A small solar car's deck is made of 3 mm panels glued edge to edge, and one 0.5 mm seam needs stiffening on the back by two of these pieces, laid square across it. Standing on its wheels, the car bends the seam by at most 70 N mm; running into a board may bring some 3,000 N mm for an instant. One piece sits centred on the seam between two solder tails, whose near faces lie 19.25 mm to each side of it; the other sits about 6 mm off centre and must still reach 10 mm past the seam. Three more of the same piece, side by side, form a flat pad for a number card of 22 x 38 mm. All sit on flat faces and are used outdoors in dry weather. The school needs 50 a year at almost no cost.

The tails leave 38.5 mm, so I make the piece 38 mm long, which also matches the card. Ice-lolly stick, beech of 8 x 2 mm, costs next to nothing and needs only a saw cut at each end.

Across the seam it stands on its 2 mm edge. That makes it 16 times as stiff as lying flat, since stiffness goes with the width and the cube of the height. Two strips sharing 3,000 N mm see 1,500 / (2 × 8² / 6) = 70 MPa, which beech bears for an instant; whether the glue does has to be tested. The off-centre one still reaches about 13 mm past the seam on its short side.

Laid flat, three strips make a pad 24 mm wide, enough for the 22 mm card. One length therefore serves both jobs, and pupils saw all five to the same stop.

CAD program (CadQuery, mm):

```python
"""Strip. A length of stick that stands on its edge."""

import cadquery as cq

STICK_W = 8
STICK_T = 2
STRIP_L = 38

strip = cq.Workplane("XY").box(STRIP_L, STICK_T, STICK_W, centered=(True, True, False))

result = strip
```
